Job: hold the inner bearing of a crawler's drive shaft, right beside the pulley. Measure outward from the face of the wall it stands on.

The bearing is a 6004, 42 mm outside and 12 mm wide, at 15 to 27 mm. A motor flange's 41.96 mm spigot comes through the wall and reaches 14.8 mm. It has to centre your part and stops the bearing on that side. You stop it on the other, where a 25 mm shaft collar turns.

Four M5 screws on a 52 mm circle come in from the pulley side and run through to the gearbox. Their heads are 5 mm high. The pulley has a recess 80 mm across whose floor is at 36 mm. It turns, so heads and housing must stay clear of it.

Belt pull puts about 250 N on this bearing at peak motor torque. Grit and water get in here. Yearly need: 600, two for each robot.

Bearing and spigot can share one straight bore, and that settles the design. A 41.99 mm bore, 27 mm deep, takes the spigot first and the bearing behind it, so motor and shaft line up on a single turned surface. The bearing's outer ring is a light press fit.

A 3 mm lip with a 36 mm opening stops the bearing on the pulley side. The 25 mm shaft collar turns inside it with 5.5 mm to spare all round.

The part is turned from 6061. Seat, lip and outside are cut in one chucking, so they run true to each other. The outside is 64 mm, which leaves 3.25 mm of metal outside the screw holes and 8 mm to the pulley's recess.

Overall length is 30 mm. With the 5 mm screw heads that makes 35, just 1 mm short of the recess floor, so taller heads or washers can't be used here.

The part in OpenSCAD (millimetres):

```openscad
// Bearing housing.

$fn = 96;

CLEAR_5 = 5.5;  // ISO 273 medium
LEAD_IN = 0.5;
TIGHT = 0.01;
PLATE_T = 4;
PLATE_IN = 210;
PLATE_OUT = PLATE_IN + PLATE_T;
B6004 = [20, 27, 42, 12];
HOUSING_D = 64;
HOUSING_LIP = 36;
HOUSING_LIP_T = 3;
GEAR_CIRCLE = 52;
GEAR_SHAFT = 20;
GEAR_FACE = 182;
COUPLING_HUB = 13.5;
COUPLING_GAP = 13;
SPIDER_Y = GEAR_FACE + GEAR_SHAFT;
STUB_Y = SPIDER_Y + COUPLING_GAP;
BEARING_Y = STUB_Y + COUPLING_HUB + 0.5;
BORE_D = B6004[2] - TIGHT;
BORE_H = BEARING_Y + B6004[3] - PLATE_OUT;
HOUSING_H = BORE_H + HOUSING_LIP_T;
eps = 0.01;

// Four places on a bolt circle.
module square_places(circle_d) {
    for (k = [0:3])
        rotate(45 + 90 * k)
            translate([circle_d / 2, 0, 0])
                children();
}

// Turned outside, with a lead-in on both ends.
module outside() {
    r = HOUSING_D / 2;
    rotate_extrude()
        polygon([
            [0, 0],
            [r - LEAD_IN, 0],
            [r, LEAD_IN],
            [r, HOUSING_H - LEAD_IN],
            [r - LEAD_IN, HOUSING_H],
            [0, HOUSING_H]
        ]);
}

// Bearing seat and lip, with a lead-in on both ends and on the step.
module bore() {
    r = BORE_D / 2;
    lip_r = HOUSING_LIP / 2;
    rotate_extrude()
        polygon([
            [0, -eps],
            [r + LEAD_IN, -eps],
            [r + LEAD_IN, 0],
            [r, LEAD_IN],
            [r, BORE_H],
            [lip_r + LEAD_IN, BORE_H],
            [lip_r, BORE_H + LEAD_IN],
            [lip_r, HOUSING_H - LEAD_IN],
            [lip_r + LEAD_IN, HOUSING_H],
            [lip_r + LEAD_IN, HOUSING_H + eps],
            [0, HOUSING_H + eps]
        ]);
}

difference() {
    outside();
    bore();
    square_places(GEAR_CIRCLE)
        translate([0, 0, -eps])
            cylinder(d = CLEAR_5, h = HOUSING_H + 2 * eps);
}
```
